- One of five legs, 72 degrees apart, between the column of a traditional swivel chair and a castor. The number needed is 1,500 a year.
- Datum: column axis and floor.
- Root: thrusts on a steel socket, 60 mm outside, that ends at 159 mm.
- Below the root: a steel star plate from 76 to 88 mm, with a 72 mm ring and an arm 26 mm wide, round-ended at 152 mm. A 6 mm weld bead lies on the ring. The arm has 6.6 mm countersunk holes at 72, 102 and 132 mm, for 6 × 60 screws.
- Above the root: a turned collar, 83 mm across its foot, sits at 164 mm. Its 4 mm spigot, 59.6 mm across, enters between the roots.
- Castor: its steel sleeve, 13 mm outside and 24 mm long, presses in upright at 340 mm, from a level face at 62 mm.
- Load: 780 N up, as far out as 359 mm.
- Seen from above, in heated rooms.

Most of this leg's shape comes from its two ends. It is beech with the grain lengthwise, routed from above, below and both flanks, then stained and lacquered.

The root is 88 mm deep, from 76 to 164 mm. It is mitred to its neighbours and coped to the socket, so end grain takes the thrust. Below, a 28 mm slot takes the plate's arm, and a 75 mm round recess, 8 mm deeper, up to 96 mm, clears the weld. The bead is 6 mm high, which leaves a 2 mm gap. A recess only 6 mm deeper would leave none, and a bead slightly over size would hold the root off the plate.

The flanks taper from 43.5 to 31 mm and the top sweeps down, as the bending falls toward the castor. Just inside the slot's end, 780 N × 209 mm bends a section 39 × 47 mm, leaving out the wood beside the slot. That gives 11 MPa, which is low for beech.

The castor hole is 12.9 mm for the 13 mm sleeve and 25 mm deep, in 48 mm of wood. The pilots are 4.2 mm, and the outermost stops about 7 mm short of the top. A 3 mm cove runs along both upper edges.

The model, in CadQuery:

```python
"""Leg. Its root is mitred to its neighbours and coped to the socket, on which it thrusts; the star plate takes the pull below."""

import math

import cadquery as cq

LEG_PILOT = 4.2
LEG_SCREW_L = 60
LEGS = 5
LEG_ROOT, LEG_TIP = 30, 366
ROOT_W, TIP_W = 43.5, 31
ROOT_TOP, ROOT_UNDER, TIP_UNDER = 164, 76, 62
LEG_TOP = [(92, ROOT_TOP, 80), (195, 113, 220), (LEG_TIP, 110, 26)]  # corners: reach, height, radius
LEG_LEVEL = (55, 320)  # the underside falls between these
COVE = 3
CASTOR_AT = 340
SLEEVE_HOLE = 12.9
SLEEVE_L = 24
STAR_T, STAR_W, STAR_RING, STAR_REACH, BEAD = 12, 26, 72, 152, 6
BEAD_ROOM = 2  # above the weld bead, which may come out over size
LEG_SCREWS = (72, 102, 132)
SOCKET_D = 2 * LEG_ROOT
SIDES = (1, -1)

slope = (ROOT_W - TIP_W) / 2 / (LEG_TIP - LEG_ROOT)


def half_width(reach):
    return ROOT_W / 2 - slope * (reach - LEG_ROOT)


def rounded_line(wp, corners):
    """A run of straight lines through (x, y, radius), with each corner rounded by its own radius."""
    points = [cq.Vector(x, y) for x, y, _ in corners]
    wp = wp.moveTo(points[0].x, points[0].y)
    for before, at, after, corner in zip(points, points[1:], points[2:], corners[1:]):
        back, onward = (before - at).normalized(), (after - at).normalized()
        trim = corner[2] / math.tan(back.getAngle(onward) / 2)
        start, end = at + back * trim, at + onward * trim
        wp = wp.lineTo(start.x, start.y).tangentArcPoint((end.x, end.y), relative=False)
    return wp.lineTo(points[-1].x, points[-1].y)


def leg_flank(side):
    """The plane of one tapered flank; its x runs along the leg and its y upward."""
    along = cq.Vector(1, -side * slope, 0)
    return cq.Plane(origin=(0, side * half_width(0), 0), xDir=along, normal=along.cross(cq.Vector(0, 0, 1)))


def leg_top(wp, past=0):
    return rounded_line(wp, [(LEG_ROOT - past, ROOT_TOP, 0), *LEG_TOP, (LEG_TIP, TIP_UNDER - past, 0)])


def cove(side, past):
    flank = leg_flank(side)
    path = leg_top(cq.Workplane(flank), past).wire()
    start = flank.toWorldCoords((LEG_ROOT - past, ROOT_TOP))
    return cq.Workplane(cq.Plane(origin=start, normal=flank.xDir)).circle(COVE).sweep(path)


def star_recess():
    return (
        cq.Workplane("XY", origin=(0, 0, ROOT_UNDER + STAR_T))
        .slot2D(2 * STAR_REACH + 2, STAR_W + 2)
        .extrude(-ROOT_UNDER)
    )


def hub_recess():
    """Room for the star plate's ring and the weld on top of it."""
    return (
        cq.Workplane("XY", origin=(0, 0, ROOT_UNDER + STAR_T + BEAD + BEAD_ROOM))
        .circle(STAR_RING / 2 + 1.5)
        .extrude(-ROOT_UNDER)
    )


# plan: two mitres, each cut back 0.1 so that neighbours stand 0.2 apart, and two tapered flanks
mitre = math.pi / LEGS
shoulder = (half_width(0) + 0.1 / math.cos(mitre)) / (math.tan(mitre) + slope)
past_tip = LEG_TIP + 1
plan = (
    cq.Workplane("XY")
    .polyline([
        (0.1 / math.sin(mitre), 0),
        (shoulder, -half_width(shoulder)),
        (past_tip, -half_width(past_tip)),
        (past_tip, half_width(past_tip)),
        (shoulder, half_width(shoulder)),
    ])
    .close()
    .extrude(ROOT_TOP + 1)
)

leg = (
    leg_top(cq.Workplane("XZ"))
    .lineTo(LEG_LEVEL[1], TIP_UNDER)
    .lineTo(LEG_LEVEL[0], ROOT_UNDER)
    .lineTo(0, ROOT_UNDER)
    .lineTo(0, ROOT_TOP)
    .close()
    .extrude(ROOT_W, both=True)
    .intersect(plan)
)
leg = leg.cut(cq.Workplane("XY").circle(SOCKET_D / 2).extrude(ROOT_TOP + 1))
for s in SIDES:
    leg = leg.cut(cove(s, 10))  # cove along the top edge
for recess in (star_recess(), hub_recess()):
    leg = leg.cut(recess)

leg_screws = (
    cq.Workplane("XY", origin=(0, 0, ROOT_UNDER))
    .pushPoints([(r, 0) for r in LEG_SCREWS])
    .circle(LEG_PILOT / 2)
    .extrude(LEG_SCREW_L + 1)
)
sleeve = (
    cq.Workplane("XY", origin=(CASTOR_AT, 0, TIP_UNDER))
    .circle(SLEEVE_HOLE / 2)
    .extrude(SLEEVE_L + 1)
)
leg = leg.cut(leg_screws).cut(sleeve)

result = leg
```
